Where a robot's wrist ends and the turning tool side begins, a ring has to close the gap and keep coolant mist off the gear. Take the wrist's front face as datum: it is Ø88 mm with six M3 threads on Ø80.4 mm, at 55°, 90° and 125° to each side of its zero mark; the gear's Ø74 mm flange stands 2 mm out of it, with eight screw heads on Ø64 mm reaching 5 mm and its Ø54 mm body 10 mm. From 10.5 mm on, a turning hub of Ø57 mm comes through the middle, sealed by a lip seal of Ø65 mm outside and 3.5 mm wide, and the back of the tool flange, Ø63 mm, turns 15 mm ahead, with a notch in its rim that meets the zero mark when the axis stands at zero. The ring carries that mark on, and takes a guard on four M3 threads on Ø77.4 mm, at 15° and 165° to each side of the mark. The payload does not pass through this piece, which must stay within 45.5 mm radius; 500 a year.

With no payload to carry, the ring only has to hold the seal concentric with the hub, and shut tight on the wrist's face. It is turned from 6061-T6 bar and painted outside.

Its rear bore of Ø74.1 mm fits over the gear's flange, so the gear itself centres the seal. In front of that the bore steps to Ø71 mm, which clears the screw heads, and then to Ø59 mm, round the gear's body and behind the seal. The seal sits in a Ø65 mm pocket at the front.

The ring is 14 mm long, which leaves a 1 mm running gap to the tool flange. Its outside is Ø86.4 mm, just enough to carry the M3 heads on Ø80.4 mm. The walls beside the screw holes are only about 1.3 to 1.5 mm, which is acceptable because the screws hold nothing but the ring and its guard. The front face also has the guard's four M3 threads and a zero mark.

The joint with the wrist's face has 110° between some of its screws, where mist would creep in between bare metal faces. So a thin film of liquid sealant is spread over the ring's whole rear face, all round the screw holes too, before the ring is screwed down. The sealant is a kind that stays elastic, so that the ring still comes off for service.

The model, in CadQuery:

```python
"""Nose ring. z counts from the wrist's centre toward the tool: the wrist's front face lies at z = 67. The zero mark is at 180 degrees."""

import math
import cadquery as cq

MARK_D, MARK_L = 2.5, 9  # zero marks at the seams
M3_PITCH, M3_CLEAR, M3_HEAD = 0.5, 3.4, 5.5
M3_DRILL = 2.5
GEAR_OD, GEAR_FLANGE, GEAR_PCD = 74, 7, 64
NOSE_END = 67  # the ring's rear face is set on the wrist here with a film of liquid sealant
RING_PLAY = 0.1  # on the flange of the J6 gear
RING_R, RING_END, RING_PCD, RING_SCREWS, RING_GUARD = 43.2, 81, 80.4, (55, 90, 125), 15
RING_CHAMFER = 0.4
HUB_D = 57
LIP_SEAL = (65, 3.5)
J6_SEAT = 62


def at_angles(d, angles):
    return [(d / 2 * math.cos(math.radians(a)), d / 2 * math.sin(math.radians(a))) for a in angles]


NOSE_SCREWS = at_angles(RING_PCD, [s * a for s in (1, -1) for a in RING_SCREWS])
GUARD_SCREWS = at_angles(RING_PCD - 3, [a + s * RING_GUARD for a in (0, 180) for s in (1, -1)])
TAP_DEPTH = 4

RING_CLEAR = (GEAR_PCD + M3_HEAD) / 2 + 0.75
BORE_R = (GEAR_OD + RING_PLAY) / 2
SEAL_R = LIP_SEAL[0] / 2
HUB_R = HUB_D / 2 + 1
SEAL_Z = RING_END - LIP_SEAL[1]
CLEAR_Z = NOSE_END + 6
FLANGE_Z = J6_SEAT + GEAR_FLANGE + 0.5
C = RING_CHAMFER

# (radius, height), with the square outer corners chamfered
RING = [
    (BORE_R, NOSE_END + C), (BORE_R + C, NOSE_END),
    (RING_R - C, NOSE_END), (RING_R, NOSE_END + C),
    (RING_R, RING_END - C), (RING_R - C, RING_END),
    (SEAL_R + C, RING_END), (SEAL_R, RING_END - C),
    (SEAL_R, SEAL_Z),
    (HUB_R + C, SEAL_Z), (HUB_R, SEAL_Z - C),
    (HUB_R, CLEAR_Z + C), (HUB_R + C, CLEAR_Z),
    (RING_CLEAR, CLEAR_Z),
    (RING_CLEAR, FLANGE_Z + C), (RING_CLEAR + C, FLANGE_Z),
    (BORE_R, FLANGE_Z),
]

ring = cq.Workplane("XZ").polyline(RING).close().revolve(360, (0, 0, 0), (0, 1, 0))

result = (
    ring.copyWorkplane(cq.Workplane("XY", origin=(0, 0, RING_END)))
    .pushPoints(NOSE_SCREWS)
    .circle(M3_CLEAR / 2)
    .cutBlind(-(RING_END - NOSE_END))
    # tapped M3, with the tap drill running on below the thread
    .pushPoints(GUARD_SCREWS)
    .circle(3 / 2)
    .cutBlind(-TAP_DEPTH)
    .pushPoints(GUARD_SCREWS)
    .circle(M3_DRILL / 2)
    .cutBlind(-(TAP_DEPTH + 3 * M3_PITCH))
    # in line with the flange's notch at zero
    .pushPoints(at_angles(2 * RING_R, [180]))
    .circle(MARK_D / 2)
    .cutBlind(-MARK_L)
)
```
